Inside a gas analyzer's vacuum housing, each of seven upright 2 mm feedthrough pins must be joined to a 2 mm wire lead that comes down from above and ends 2 mm over the pin's tip. The pin stands free for 7.2 mm below its tip; earthed metal is 4.55 mm from its axis at the low-voltage pins, and 5.55 mm at those carrying 881 V or 3 kV. Six leads arrive together, already fixed to the analyzer, and must be released again with hand tools; the joint carries up to 3 A, is baked at 200 °C in high vacuum, and is needed 2,100 times a year.

Leads that must come off again call for screws, not welds. The coupling is a 304L sleeve turned from 6.35 mm bar, with a 2.1 mm bore right through. Pin and lead close its two ends, but their 0.1 mm of play in it lets out the gas between them.

It is 14 mm long and takes in 6.5 mm of pin and 5.5 mm of lead. Each has its own M2 set screw, 3.5 mm from its end of the sleeve, so the lead can be freed while the coupling stays on its pin. The wall of 2.1 mm gives each screw five turns of thread.

Six wires have to find their holes at once. The top is therefore countersunk to 4 mm, which catches a 2 mm wire standing up to 1 mm off line.

The 3.2 mm radius leaves 1.4 mm to earthed metal at the low-voltage pins and 2.4 mm at the others. The set screws are 3 mm long and stand 0.8 mm out of the sleeve, so they must face outward from the housing's axis: turned to the earthed metal, they would leave only 0.55 mm and 1.55 mm.

CAD program (build123d, mm):

```python
"""Wire coupling."""

from types import SimpleNamespace as Sizes
from build123d import *

M2 = Sizes(d=2, pitch=0.4, clear=2.4, head=3.8, key=1.5, flats=4)
COUPLING_D = 6.35
COUPLING_L = 14
COUPLING_BORE = 2.1
COUPLING_MOUTH = 4
SET_SCREW_ZS = (3.5, 10.5)
UP = (Align.CENTER, Align.CENTER, Align.MIN)
DOWN = (Align.CENTER, Align.CENTER, Align.MAX)


def upright(r, angle, z):
    """A place off the axis, with its x pointing outward."""
    return Rot(Z=angle) * Pos(r, 0, z)


def radial(r, angle, z):
    """A place off the axis, with its z pointing outward."""
    return upright(r, angle, z) * Rot(Y=90)


def holes(places, d, depth=None):
    """Holes in the piece being built, down the z of each place; through if no depth is given."""
    with Locations(*places):
        if depth:
            Cylinder(d / 2, depth, align=DOWN, mode=Mode.SUBTRACT)
        else:
            Hole(d / 2)


with BuildPart() as coupling:
    Cylinder(COUPLING_D / 2, COUPLING_L, align=UP)
    with Locations((0, 0, COUPLING_L)):
        CounterSinkHole(COUPLING_BORE / 2, COUPLING_MOUTH / 2, counter_sink_angle=90)
    holes([radial(COUPLING_D / 2, 0, z) for z in SET_SCREW_ZS], M2.d, COUPLING_D / 2)

result = coupling.part
```
